The plate on top of a small indoor robot carries its arm, its battery and up to 25 kg of students' gear. Datum: drive axle and centre line, x positive rearward, mm.
- Six posts, M5: (-310, ±65), (-200, ±56), (33, ±90)
- Arm base, 110 × 162 about (-12, 0), M4: (-55, ±69), (31, ±69); a 34 flange hangs through at its middle
- Hood, toe at x -315, M3 from above: (-261, ±80.5), (-87.5, ±75)
- Battery cover, M4 from above: (-259.5, ±48), (-90.5, ±48)
- Battery, 71 wide, two 20 × 1.2 straps: x -180, -132
- Boards below, M2.5: x -199.5, -141.5; y -122, -73
- Button 22: (-107.5, -116); grommet 25: (-85, 0)
- Plug 16 × 8.2: (-160, 50), M3 12.5 either side; cable clip M3: (-84.5, 62)

The underside can't be reached once the boards are in. 300 a year.

The longest span between posts is 233 mm. With 25 kg in its middle the moment is 245 × 233 / 4 = 14,300 N mm. About 242 mm of width remains across the holes there, so 2.66 mm sheet sees 50 N/mm². 5052-H32 carries that easily.

The plate is flat with many holes, so it is laser-cut: 367 × 281 mm, with cut corners. Its rear edge ends with the arm base at x 43, and its front edge lies 9 mm beyond the hood's toe.

Hood and cover are screwed from above, where nobody can hold a nut, so their holes are 4.2 and 5.4 mm for clinch nuts. A 37 mm hole clears the arm's flange, and 23 × 3 slots take the straps.

Spare holes of 3 to 6 mm are for students' parts. Hands and cables touch the edges, so outline, cut-outs and spare holes get a 0.3 mm chamfer on both faces before powder coating.

The model, in build123d:

```python
"""Upper deck."""

from build123d import *

def both_sides(*spots):
    return [(x, side * y, *rest) for x, y, *rest in spots for side in SIDES]


def mirrored(flank, *middle):
    """The corners of a figure that is symmetric about x, from those of one flank."""
    return [*[(x, -y, *rest) for x, y, *rest in flank], *middle, *flank[::-1]]


def corners_of(length, width, centre=(0, 0)):
    return [(centre[0] + a * length / 2, centre[1] + b * width / 2) for a in SIDES for b in SIDES]


SIDES = (-1, 1)  # near, far
M3_CLEAR = 3.4
M4_CLEAR = 4.5
M5_CLEAR = 5.5
DECK_T = 2.66
EDGE_BREAK = 0.3  # chamfer of the decks' outlines, cut-outs and spare holes, on both faces
DECK_FRONT, DECK_REAR, DECK_HALF = -324, 43, 140.5
DECK_FRONT_CUT, DECK_REAR_CUT, DECK_CORNER_R = 60, 28, 5
PILLARS = both_sides((-310, 65), (-200, 56), (33, 90))
UPPER_SPARE = both_sides((15, 127, 6), (-68.5, 126, 6), (-62, 95, 6), (9, 84, 4), (-160, 128, 5), (-227, 123, 3), (-251, 127, 5), (-230, 108, 5), (-304, 32, 3), (-294.5, 32, 3), (-270, 35, 3.4), (-269, 55, 3))
UPPER_WELL, UPPER_WELL_X = (18, 42), -251  # it ends ahead of the battery, which lies on closed deck
YAW_ACCESS, STRAP_SLOT = 37, (23, 3)  # for the yaw hub's flange, and for the battery's straps
GROMMET_X = -85
GROMMET_HOLE = 25
DECK_CLIP_AT = (-84.5, 62)
PLUG_AT = (-160, 50)
PLUG = (16, 8.2, 16)
PLUG_PITCH = 25
PLUG_BOLTS = [(PLUG_AT[0] + side * PLUG_PITCH / 2, PLUG_AT[1]) for side in SIDES]
CLINCH_HOLE = {3: 4.2, 4: 5.4}  # by the clinch nut's thread
HOOD_SCREWS = both_sides((-261, 80.5), (-87.5, 75))
COVER_FRONT = -250
COVER_REAR = -100
COVER_EAR_Y = 48
COVER_BOLT_OUT = 9.5
COVER_BOLTS = both_sides((COVER_FRONT - COVER_BOLT_OUT, COVER_EAR_Y), (COVER_REAR + COVER_BOLT_OUT, COVER_EAR_Y))
BATTERY = (124, 71, 42)
STRAP_T = 1.2
STRAP_XS = (-180, -132)
STACK_AT = (-170.5, -97.5)
STACK_PITCH = (58, 49)
STACK_POSTS = corners_of(*STACK_PITCH, STACK_AT)
BUTTON_AT, BUTTON_D = (-107.5, -116), 22
YAW_X = -12
BASE_BOLTS = corners_of(86, 138)  # from the arm base's middle
CUT = Mode.SUBTRACT


def outline(*corners):
    """A face through (x, y) corners; a third number rounds that corner."""
    with BuildSketch() as face:
        Polygon(*[c[:2] for c in corners], align=None)
        for x, y, radius in (c for c in corners if len(c) > 2):
            fillet(face.vertices().sort_by_distance((x, y, 0))[0], radius)
    return face.sketch


def pierce(spots, diameter):
    with Locations(*spots):
        Circle(diameter / 2, mode=CUT)


def outline_edges(body, z):
    """The edges of the outline and windows of the face at height z, without its round holes."""
    faces = body.faces().filter_by(Plane.XY).filter_by_position(Axis.Z, z - 0.01, z + 0.01)
    return [edge for edge in faces.edges() if not edge.is_closed]


def deck_outline():
    half = [(DECK_FRONT, DECK_HALF - DECK_FRONT_CUT), (DECK_FRONT + DECK_FRONT_CUT, DECK_HALF), (DECK_REAR - DECK_REAR_CUT, DECK_HALF), (DECK_REAR, DECK_HALF - DECK_REAR_CUT)]
    return outline(*mirrored([(x, y, DECK_CORNER_R) for x, y in half]))


def bare_edges(deck, spare):
    """The edges of a deck's outline, cut-outs and spare holes, on both faces."""
    spots = {(x, y) for x, y, _ in spare}
    rims = [edge for edge in deck.edges() if edge.is_closed and (round(edge.arc_center.X, 1), round(edge.arc_center.Y, 1)) in spots]
    return outline_edges(deck, 0) + outline_edges(deck, DECK_T) + rims


with BuildPart() as deck:
    with BuildSketch():
        add(deck_outline())
        with Locations((UPPER_WELL_X, 0)):
            RectangleRounded(*UPPER_WELL, 2, mode=CUT)
        with Locations(*both_sides(*[(x, (BATTERY[1] + STRAP_T) / 2) for x in STRAP_XS])):
            RectangleRounded(*STRAP_SLOT, 1, mode=CUT)
        with Locations(PLUG_AT):
            RectangleRounded(PLUG[0] + 0.8, PLUG[1] + 0.8, 1, mode=CUT)
        pierce([*PLUG_BOLTS, DECK_CLIP_AT], M3_CLEAR)
        pierce(PILLARS, M5_CLEAR)
        pierce([(YAW_X + x, y) for x, y in BASE_BOLTS], M4_CLEAR)
        pierce(HOOD_SCREWS, CLINCH_HOLE[3])
        pierce(COVER_BOLTS, CLINCH_HOLE[4])
        pierce(STACK_POSTS, 2.9)
        pierce([BUTTON_AT], BUTTON_D + 0.3)
        pierce([(GROMMET_X, 0)], GROMMET_HOLE)
        pierce([(YAW_X, 0)], YAW_ACCESS)
        for x, y, diameter in UPPER_SPARE:
            pierce([(x, y)], diameter)
    extrude(amount=DECK_T)
    chamfer(bare_edges(deck, UPPER_SPARE), EDGE_BREAK)

result = deck.part
```
